One upright carries the rear ends of a robot's four shelves and, on top, a cap with a stop button. Datum: foot, centre line, flat inner face.

- Foot: on an 8 mm deck plate, reached from below. Cables rise through two 24 mm holes at ±40, 22 outwards.
- Shelves: undersides at 24, 216, 408 and 600. Each end has M5 screws at ±45 and ±61, 11.5 above the underside, and rests on two 5 mm pins at ±53 while it is fitted.
- Top: at 765, the cap is screwed on from above.
- Lights: an 8 mm LED strip up each side edge, behind a slide-in diffuser with a 13.4 x 5.5 mm foot and a 10.4 mm face. The strips' leads rise through 8 mm holes in the deck plate at ±93, 13 outwards.
- Loads: 20 kg per shelf, shared with the other end; 200 N down on the button, or 100 N towards the shelves at 803.
- Front upright: sawn from the same section, it carries a sensor pod on two M3 screws at ±65.5 in the outer wall.
- No visible cables. 400 a year.

Cable ducts, light channels and screw ports all run the full height, so an extrusion makes them in one step. At 800 lengths a year, front and rear, the die pays.

The section is 196 mm wide, 26 deep at the edges and 44 in the middle, with 2.5 mm walls. Standing alone under 100 N at 803 mm, its two main walls would see under 10 MPa. Stiffness and room for cables set the depth.

The inner wall thickens to 6 mm in two lands at ±53 mm, so the M5 screws get full threads and the pins a firm seat. Each side edge has a T-shaped channel, 14 mm wide behind an 11 mm mouth, that holds the diffuser.

Four 5 mm ports are tapped M6 at the foot and three of them at the top. The outermost foot screw takes 80,300 x 36 / 1,698 = 1.7 kN. After sawing, only drilling, tapping and powder coating remain.

The part in build123d (millimetres):

```python
"""Rear column."""

import math
from build123d import *

PLATE_T = 7.94
LID_TOP = 218
POST_L = 56
THREAD_DEPTH = {6: 14, 8: 22}
PLATE_Z = LID_TOP + POST_L
PLATE_TOP = PLATE_Z + PLATE_T
TRAY_Z = 306
TRAY_PITCH = 192
TRAY_LEVELS = [TRAY_Z + k * TRAY_PITCH for k in range(4)]
TRAY_SCREW_X = (-61, -45, 45, 61)
TRAY_SCREW_Z = 11.5
PIN_D = 5
COLUMN_W, COLUMN_EDGE, COLUMN_D, COLUMN_L, COLUMN_WALL, COLUMN_R = 196, 26, 44, 765, 2.5, 2
CROWN_R = ((COLUMN_W / 2) ** 2 + (COLUMN_D - COLUMN_EDGE) ** 2) / (2 * (COLUMN_D - COLUMN_EDGE))
LIGHT_Y, LIGHT_MOUTH, LIGHT_SLOT, LIGHT_DEPTH, LIGHT_LIP = 13, 11, 14, 8, 2.2
HEAD_PORTS = [(-82, 13), (82, 13), (0, 36)]  # screw ports
PORTS, PORT_D, PORT_BOSS = [*HEAD_PORTS, (0, 8)], 5, 11
RAIL_X, RAIL_W, RAIL_T = 53, 30, 6  # thick lands for the tray screws
POD_SCREW_X = 65.5
POD_LAND = 5
CUT = Mode.SUBTRACT


def on_crown(x, y, lift=0):
    """A place on the curved outer face, measured from its crest: x across, y up, z outward."""
    return Pos(0, y, -CROWN_R) * Rot(0, math.degrees(math.asin(x / CROWN_R)), 0) * Pos(0, 0, CROWN_R + lift)


TRAY_TAPS = [(Pos(x, 0, z + TRAY_SCREW_Z - PLATE_TOP) * Rot(90, 0, 0), 5, RAIL_T + 1, True) for z in TRAY_LEVELS for x in TRAY_SCREW_X]
PIN_SEATS = [Pos(x, 0, z - PIN_D / 2 - PLATE_TOP) * Rot(90, 0, 0) for z in TRAY_LEVELS for x in (-RAIL_X, RAIL_X)]
TRAY_HOLES = TRAY_TAPS + [(place, PIN_D, RAIL_T + 1, False) for place in PIN_SEATS]


def outline(points):
    """A face through corners (x, y) or (x, y, radius)."""
    at, spans, edges = [Vector(*p[:2]) for p in points], [], []
    for k, (point, corner) in enumerate(zip(points, at)):
        radius = point[2] if len(point) > 2 else 0
        back, on = (at[k - 1] - corner).normalized(), (at[(k + 1) % len(at)] - corner).normalized()
        half = math.radians(back.get_angle(on)) / 2
        spans.append((corner + back * (radius / math.tan(half)), corner + on * (radius / math.tan(half))))
        if radius:
            edges.append(Edge.make_three_point_arc(spans[k][0], corner + (back + on).normalized() * (radius / math.sin(half) - radius), spans[k][1]))
    edges += [Edge.make_line(spans[k - 1][1], spans[k][0]) for k in range(len(at))]
    face = Face(Wire.combine(edges)[0])
    return face if face.normal_at().Z > 0 else -face


def holes(points, d):
    with BuildSketch() as sketch:
        with Locations(*points):
            Circle(d / 2)
    return sketch.sketch


def column_outline(grow=0):
    with BuildSketch() as sketch:
        with Locations((0, COLUMN_D - CROWN_R)):
            Circle(CROWN_R + grow)
        with Locations((0, -grow)):
            Rectangle(COLUMN_W + 2 * grow, 2 * COLUMN_D, align=(Align.CENTER, Align.MIN), mode=Mode.INTERSECT)
        fillet(sketch.vertices(), max(COLUMN_R + grow, 1))
    return sketch.sketch


def column_section():
    """Two cable ducts, four screw ports and a light channel in each edge."""
    slot_floor = COLUMN_W / 2 - LIGHT_DEPTH
    with BuildSketch() as duct:
        add(column_outline(-COLUMN_WALL))
        with Locations((COLUMN_WALL / 2, 0)):
            Rectangle(slot_floor - 1.5 * COLUMN_WALL, COLUMN_D, align=Align.MIN, mode=Mode.INTERSECT)
        add(outline([(RAIL_X - RAIL_W / 2 - 3, 0), (RAIL_X + RAIL_W / 2 + 3, 0), (RAIL_X + RAIL_W / 2, RAIL_T), (RAIL_X - RAIL_W / 2, RAIL_T)]), mode=CUT)
        for port, wall in zip(PORTS[1:], ((slot_floor, PORTS[1][1]), (0, COLUMN_D), (0, 0))):
            SlotCenterPoint(wall, port, PORT_BOSS, mode=CUT)
        with Locations((POD_SCREW_X, COLUMN_D + on_crown(POD_SCREW_X, 0).position.Z)):
            Circle(POD_LAND, mode=CUT)
    with BuildSketch() as channel:
        with Locations((slot_floor, LIGHT_Y)):
            RectangleRounded(LIGHT_DEPTH - LIGHT_LIP, LIGHT_SLOT, 0.4, align=(Align.MIN, Align.CENTER))
            Rectangle(LIGHT_DEPTH, LIGHT_MOUTH, align=(Align.MIN, Align.CENTER))
    with BuildSketch() as sketch:
        add(column_outline())
        for half in (duct.sketch, channel.sketch):
            add(half, mode=CUT)
            mirror(half, Plane.YZ, mode=CUT)
        add(holes(PORTS, PORT_D), mode=CUT)
    return sketch.sketch


wall_holes = TRAY_HOLES

with BuildPart() as part:
    extrude(column_section(), COLUMN_L)
    with Locations(*[(x, y, 0) for x, y in PORTS], *[(x, y, COLUMN_L) for x, y in HEAD_PORTS]):
        Cylinder(3, 2 * (THREAD_DEPTH[6] + 2), mode=CUT)
    for size in sorted({hole[1:3] for hole in wall_holes}):
        with Locations(*[hole[0] for hole in wall_holes if hole[1:3] == size]):
            Hole(size[0] / 2, size[1])

result = part.part
```
